Front cover for the moving carriage of an evaporator's lift; 2,000 a year. Datum in mm, lift raised: x from the centre plane, y backward, z up from the bench. It travels 150 down.
- Carriage: front face y = 202, 134 wide, z = 335 to 405. Two 4.2 tapping screws project 12 from it at x = ±27, z = 392.
- A rear cover closes it at y = 248, with two 4.2 screws projecting 13 forward from y = 222 at x = ±27, z = 560.
- A 44 mm pivot passes forward at z = 452. A 12 mm spindle leaves to the right at y = 197, z = 501.
- The tilting head in front has its back at y = 174 and its underside at z = 392.
- Fixed column, to be hidden: 132 wide at the front, widening to 152 at y = 238; y = 132 to 258, top z = 208.
- To be cleared inside: a 10 mm wide rope lug on the carriage, which reaches forward to y = 182 at x = 3; the pivot's clamp on top of the carriage, 52 wide, y = 184 to 238, up to z = 511; and two fixed guide rods at x = ±48, y = 221, which end in 24 mm washers and screws at z = 411.
- Fixed console: back y = 118, with a cable tunnel behind it up to z = 49.
- Wiped with ethanol.

The hood slides down over the column and passes close behind the console, so its front has two levels. Below z = 366 it stands at y = 120, between console and column. Above z = 398 it steps back to y = 176, 2 mm behind the tilting head.

The lower edge has a narrow window. At z = 200 at the back and 202 at the front it still overlaps the column's top by about 6 mm or more when raised, and clears the cable tunnel by nearly 3 mm when lowered.

It is moulded in PC-ABS with 3 mm walls. The sides taper toward the front, so the part leaves the mould face up and stays open at the back and the foot. Four bosses, about 9 mm across, reach back to the carriage and the rear cover, and small radii at their roots ease the corners.

The pivot gets a 48 mm opening in the front. The spindle's 14 mm hole lies across the draw, so it is drilled afterwards, which saves a slide.

The part in CadQuery (millimetres):

```python
"""Hood."""

from math import radians, tan
import cadquery as cq

WALL = 3
CORNER_R = WALL / 2
ROOT_R = WALL / 4
ROD_Y = 221
CARRIAGE_R = 19
HOOD_SCREW_X = 27
HOOD_SCREW_Z = 392
CAP_SCREW_Z = 560
CAP_JOINT_Y = 222
HOOD_LOW, HOOD_TOP, HOOD_HALF, HOOD_SEAM, HOOD_BACK = 200, 620, 86, 248, 271
HOOD_FACE = [(120, 190), (120, 366, 10), (176, 398, 14), (177, 525, 330), (206, 630)]
PIVOT_Z = 452
KNOB_Y = 197
KNOB_Z = 501
PIVOT_Y = 168
CLAMP_Y = 184


def rounded(wire, corners):
    """Rounds the wire's corners, each given as (x, y, radius)."""
    for x, y, r in corners:
        corner = min(wire.Vertices(), key=lambda v: (v.Center() - cq.Vector(x, y, 0)).Length)
        wire = wire.fillet2D(r, [corner])
    return wire


def meeting(part, *bodies):
    """The edges that lie on the skins of all these bodies."""
    skins = [cq.Compound.makeCompound(body.shells().vals()) for body in bodies]
    edges = []
    for e in part.edges().vals():
        middle = cq.Vertex.makeVertex(*e.positionAt(0.5).toTuple())
        if all(skin.distance(middle) < 0.01 for skin in skins):
            edges.append(e)
    return edges


HOOD_SCREWS, CAP_SCREWS = ([(x, z) for x in (-HOOD_SCREW_X, HOOD_SCREW_X)] for z in (HOOD_SCREW_Z, CAP_SCREW_Z))


def hood_outline(inset, top_inset, rise=0):
    half, top = HOOD_HALF - inset, HOOD_TOP - top_inset
    wire = (
        cq.Workplane("XY")
        .moveTo(-half, HOOD_LOW + rise)
        .lineTo(half, HOOD_LOW + rise)
        .lineTo(half, 410)
        .threePointArc((half - 8.4, 519.5), (half - 30, top - 5))
        .threePointArc((0, top), (30 - half, top - 5))
        .threePointArc((8.4 - half, 519.5), (-half, 410))
        .close()
        .val()
    )
    return rounded(wire, [(half - 30, top - 5, 10), (30 - half, top - 5, 10)])


def hood_body(inset, edge_r=0):
    rows = [(y + inset, z - inset / 2, *r) for y, z, *r in HOOD_FACE]
    points = [(HOOD_BACK, rows[0][1])] + [row[:2] for row in rows] + [(HOOD_BACK, rows[-1][1])]
    side = rounded(cq.Workplane("XY").polyline(points).close().val(), [row for row in rows if len(row) == 3])
    face = cq.Workplane(obj=cq.Solid.makeLoft(
        [side.moved(cq.Plane.named("YZ", (x, crown, 0)).location) for x, crown in ((-95, 8), (0, 0), (95, 8))]
    ))
    sides = cq.Workplane(obj=cq.Solid.makeLoft(
        [
            hood_outline(inset, inset).moved(cq.Plane.named("XZ", (0, HOOD_SEAM, 0)).location),
            hood_outline(inset + 13, inset + 3, 2).moved(cq.Plane.named("XZ", (0, 115, 0)).location),
        ],
        True,
    ))
    # The lofted faces stay separate, so that each edge has smooth faces to be rounded against
    body = sides.intersect(face, clean=False)
    if not edge_r:
        return body
    edges = [e for e in meeting(body, sides, face) if not inset or e.positionAt(0.5).z > HOOD_LOW + 10]
    return cq.Workplane(obj=body.val().fillet(edge_r, edges))


knob_hole = True

boss = cq.Solid.makeCone(9.6 / 2 - 50 * tan(radians(0.6)), 9.6 / 2, 50)
bosses = cq.Workplane("XY")
screw_holes = cq.Workplane("XY")
for places, y, deep in ((HOOD_SCREWS, ROD_Y - CARRIAGE_R, 30), (CAP_SCREWS, CAP_JOINT_Y, 32)):
    seats = cq.Workplane("XZ", origin=(0, y, 0)).pushPoints(places)
    screw_hole = cq.Solid.makeCone(3.5 / 2, 3.5 / 2 - deep * tan(radians(0.5)), deep)
    bosses = bosses.union(seats.eachpoint(boss, True))
    screw_holes = screw_holes.union(seats.eachpoint(screw_hole, True))
# The bosses end in the middle of the wall
bosses = bosses.intersect(hood_body(WALL / 2), clean=False)

inside = hood_body(WALL, CORNER_R)
hood = hood_body(0, 3).cut(inside, clean=False).union(bosses, clean=False)
hood = cq.Workplane(obj=hood.val().fillet(ROOT_R, meeting(hood, bosses, inside)))
hood = hood.cut(screw_holes, clean=False)
pivot = cq.Workplane("XZ", origin=(0, CLAMP_Y, PIVOT_Z)).circle(48 / 2).extrude(CLAMP_Y - PIVOT_Y)
hood = hood.cut(pivot, clean=False)
if knob_hole:
    knob = cq.Workplane("YZ", origin=(60, KNOB_Y, KNOB_Z)).circle(14 / 2).extrude(HOOD_HALF - 60)
    hood = hood.cut(knob, clean=False)

result = hood
```
